Design the lower joint of a bump trap, the part from which a rotary evaporator's flask hangs. From its tip as datum, it enters a standard 24/40 female joint: 20.0 mm across at the tip, 24.0 mm at 40 mm, 1 in 10 on diameter. A size 24 joint clip must hold behind the large end, on a 22 mm stem. At 46.5 mm it meets a borosilicate 3.3 tube, 22 mm outside and 18 mm bore, in a permanent, vacuum-tight joint. Vapour needs 180 mm² throughout. The full flask puts 11.3 N across the axis, 75 mm beyond the tip, while the joint turns under vacuum among hot solvents. Make 2,000 a year.

The taper is fixed by the standard, so the choices left are the bore, the clip's shoulder and the end that meets the tube. The bore runs from 16 mm at the tip to 18 mm at the seam. That leaves 2 mm of glass at the tip and 201 mm² for vapour.

The part is tooled hot on the lathe from 22 × 2 mm borosilicate 3.3 tube, the same glass and size as its neighbour. Behind the taper a shoulder stands 1 mm proud of the stem for the clip, with a 2 mm radius at its root. Then come about 4 mm of plain tube, which keep the sealing flame off the taper. Bending is greatest at the seam: 11.3 N × 121.5 mm = 1.4 N m, or 2.4 MPa.

The blank carries grinding stock. The taper is ground after sealing and annealing, so heat cannot spoil its fit. A 0.5 mm bevel protects the tip's outer edge.

CAD program (OpenSCAD, mm):

```openscad
// Cone. 24/40 cone with a shoulder for the clip, and a plain tail. stock: left for grinding.

$fn = 96;

joint_r = 24 / 2;
joint_length = 40;
taper = 1 / 10;  // on the diameter
tube_r = 22 / 2;
wall = 2;
bore_r = tube_r - wall;
tail = 5;  // from the shoulder's foot to the seam, which keeps the sealing flame off the taper
tip_bevel = 0.5;
shoulder_edge = 0.5;  // the taper runs on into the rounded shoulder
shoulder_height = 1.5;
cone_length = joint_length + shoulder_height + tail;

// A point of the cone's ground face, or one that lies outside it by offset.
function on_cone(height, offset = 0) =
    [joint_r - (joint_length - height) * taper / 2 + offset, height];

function unit(v) = v / norm(v);

// The corner p between its neighbours a and b, rounded to radius r.
function fillet(a, p, b, r, steps = 16) =
    let (
        u = unit(a - p),
        v = unit(b - p),
        half = acos(u * v) / 2,
        centre = p + unit(u + v) * r / sin(half),
        start = p + u * r / tan(half) - centre,
        sweep = -sign(cross(u, v)) * (180 - 2 * half)
    )
    [for (i = [0 : steps])
        let (t = sweep * i / steps)
        centre + [start.x * cos(t) - start.y * sin(t),
                  start.x * sin(t) + start.y * cos(t)]];

// The corner p between its neighbours a and b, cut back by size along both edges.
function chamfer(a, p, b, size) =
    [p + unit(a - p) * size, p + unit(b - p) * size];

stock = 0;

tip = on_cone(0, stock);
tip_bore = on_cone(0, -wall);
shoulder = on_cone(joint_length + shoulder_edge, stock);
root = [tube_r, cone_length - tail];
tail_outside = [tube_r, cone_length];
tail_bore = [bore_r, cone_length];

module section() {
    polygon(concat(
        fillet(tail_bore, tip_bore, tip, tip_bevel),
        chamfer(tip_bore, tip, shoulder, tip_bevel),
        fillet(tip, shoulder, root, wall / 2),
        fillet(shoulder, root, tail_outside, wall),
        [tail_outside, tail_bore]
    ));
}

module cone() {
    rotate_extrude() section();
}

cone();
```
